Inside the oven's door, a frame carries the sealing plate. This is its upright on the hinge side. Measure y back from the door's face, z from the floor.

Two hinges, each 100 mm high, sit outside the door's skin at z 760 and 1,420. Each has three M6 screws at y 66, 35 mm apart, which pass through the upright into a loose nut bar 19 mm wide. With these eased, the frame must shift 2.5 mm either way along y. Setting screws then pull on two lugs, 25 × 19 mm, on the inner face at y 36, z 777.5 and 1,437.5.

Two crosspieces, 50.8 mm high, butt against the same face from y 17 to 42.4, at z 850 and 1,350. Shut, each pushes forward with 760 N. The door's 100 kg act 450 mm from the hinge axis. Room inside: y 1.5 to 90.8, z 623 to 1,518. Sixty a year.

The door's weight pulls at one hinge and pushes at the other with 981 N × 450 / 660 = 670 N. The lower hinge acts 65 mm below the edge of its crosspiece and bends the upright across its thickness: 670 × 65 / 1,150 mm³ = 38 N/mm². At half the thickness it would be about 150. The springs push along its width and add only 760 × 65 / 9,200 mm³ = 5. So this is flat bar of mild steel S235, 76.2 × 9.5 mm, sawn to length and coated with the door.

The 76.2 mm width takes the crosspieces and lugs beside the hinge screws, and leaves 2.2 mm to the door's back with the frame set fully rearward. The length of 780 mm backs both hinges, with 10 mm to spare at each end.

Six slots, 11.6 × 6.6 mm, lie along y. They give the M6 screws the 2.5 mm of adjustment each way, yet hold the frame's height.

The part in OpenSCAD (millimetres):

```openscad
// Hinge bar.

$fn = 96;

T = 1.52;
M6_CLEAR = 6.6;
SHIM_T = 0.91;
WIDTH = 880;
HEIGHT = 1560;
SIDE_X = WIDTH / 2;
DOOR_Z = 620;
HINGE_ZS = [DOOR_Z + 140, HEIGHT - 140];
DOOR_SCREW_Y = 66;
FIXING_PITCH = 35;
BACKING_T = 9.525;
DOOR_BAR_W = 76.2;
DOOR_SETTING = 2.5;
DOOR_FRAME_X = SIDE_X - T - SHIM_T;
FIXINGS = [-FIXING_PITCH, 0, FIXING_PITCH];
eps = 0.01;

// In y and z: room for a screw or pin while the door's frame is set.
module setting_slot(width) {
    hull()
        for (y = [-DOOR_SETTING, DOOR_SETTING])
            translate([y, 0]) circle(d = width);
}

// Extrudes a sketch in y and z.
module along_x(start, end) {
    translate([start, 0, 0])
        rotate([90, 0, 90])
            linear_extrude(height = end - start)
                children();
}

module door_bar() {
    difference() {
        along_x(-DOOR_FRAME_X, -DOOR_FRAME_X + BACKING_T)
            translate([48, (DOOR_Z + HEIGHT) / 2])
                square([DOOR_BAR_W, 780], center = true);
        along_x(-DOOR_FRAME_X - eps, -DOOR_FRAME_X + BACKING_T + eps)
            for (z = HINGE_ZS, k = FIXINGS)
                translate([DOOR_SCREW_Y, z + k])
                    setting_slot(M6_CLEAR);
    }
}

door_bar();
```
